Design the surround of the charging port on the calf of a prosthetic knee. It holds the socket and anchors the socket's rubber flap.

Measured from the socket's axis, on a flat seat milled in the painted aluminium frame:
- Room: 25 mm wide, from 11 mm below to 22 mm above, and 3 mm deep.
- Socket: 7.96 mm diameter, 9 mm long, its face flush with the surround's. The frame has an 8.2 mm hole behind it, from which the 1.5 mm slit of the frame's tube clamp runs down through the seat.
- Flap: lies on the surround from 9.2 mm below to 10.5 mm above. Its anchor peg, 2.4 mm in diameter and 2.1 mm long, is 7.5 mm above.
- The flap is folded open daily, and the plug pushed in and pulled out.
- Sun, rain and sweat; the surround is visible.
- 8,000 a year.

This is a visible part in sun and sweat with light loads, so I mould it in ASA, which keeps its colour outdoors, and bond it to the milled seat. The foot bridges the clamp's slit, which narrows a little when the tube is clamped, so the adhesive on the seat must be one that stays elastic, and is kept out of the slit.

It is a flat shield 2.4 mm thick. That takes the 2.1 mm peg with 0.3 mm to spare and gives the socket a wall to be bonded in. The foot is an arc of 9.5 mm radius round the socket; the upper part is 22.4 mm wide and reaches 20 mm above the axis.

The socket's hole is 8 mm and the peg's 2.5 mm, which leaves a thin gap for adhesive. There are 2.25 mm of plastic between them, so pulling on the flap doesn't tear into the socket's hole.

The outer edges have 0.6 mm chamfers. Two grooves, 1.2 mm wide and 0.5 mm deep, run up the face above the flap. All features face one way or pass straight through, so a two-plate mould parted at the bonded face is enough.

CAD program (CadQuery, mm):

```python
"""Port bezel."""

import math
import cadquery as cq

BEZEL_HALF, BEZEL_FOOT_R, BEZEL_TOP, BEZEL_H = 11.4, 9.5, 20, 2.4
SOCKET_D = 8
FLAP_TOP = 10.5
FLAP_PEG_Y = 7.5
FLAP_PEG_D = 2.5
SIDES = (-1, 1)


def polar(r, angle):
    return r * math.cos(math.radians(angle)), r * math.sin(math.radians(angle))


# Outline of the charging port.
bezel = (
    cq.Workplane("XY")
    .moveTo(*polar(BEZEL_FOOT_R, 184))
    .threePointArc((0, -BEZEL_FOOT_R), polar(BEZEL_FOOT_R, -4))
    .lineTo(BEZEL_HALF, BEZEL_TOP - 4)
    .threePointArc((0, BEZEL_TOP), (-BEZEL_HALF, BEZEL_TOP - 4))
    .close()
    .extrude(BEZEL_H)
    .edges("|Z").edges(">Y").fillet(3.2)
    .faces(">Z").edges().chamfer(0.6)
)

bezel = (
    bezel.faces(">Z").workplane(origin=(0, 0, BEZEL_H))
    .pushPoints([(side * BEZEL_HALF / 2, FLAP_TOP + 5) for side in SIDES])
    .rect(1.2, 11)
    .cutBlind(-0.5)
    .pushPoints([(0, 0)])
    .hole(SOCKET_D)
    .pushPoints([(0, FLAP_PEG_Y)])
    .hole(FLAP_PEG_D)
)

result = bezel
```
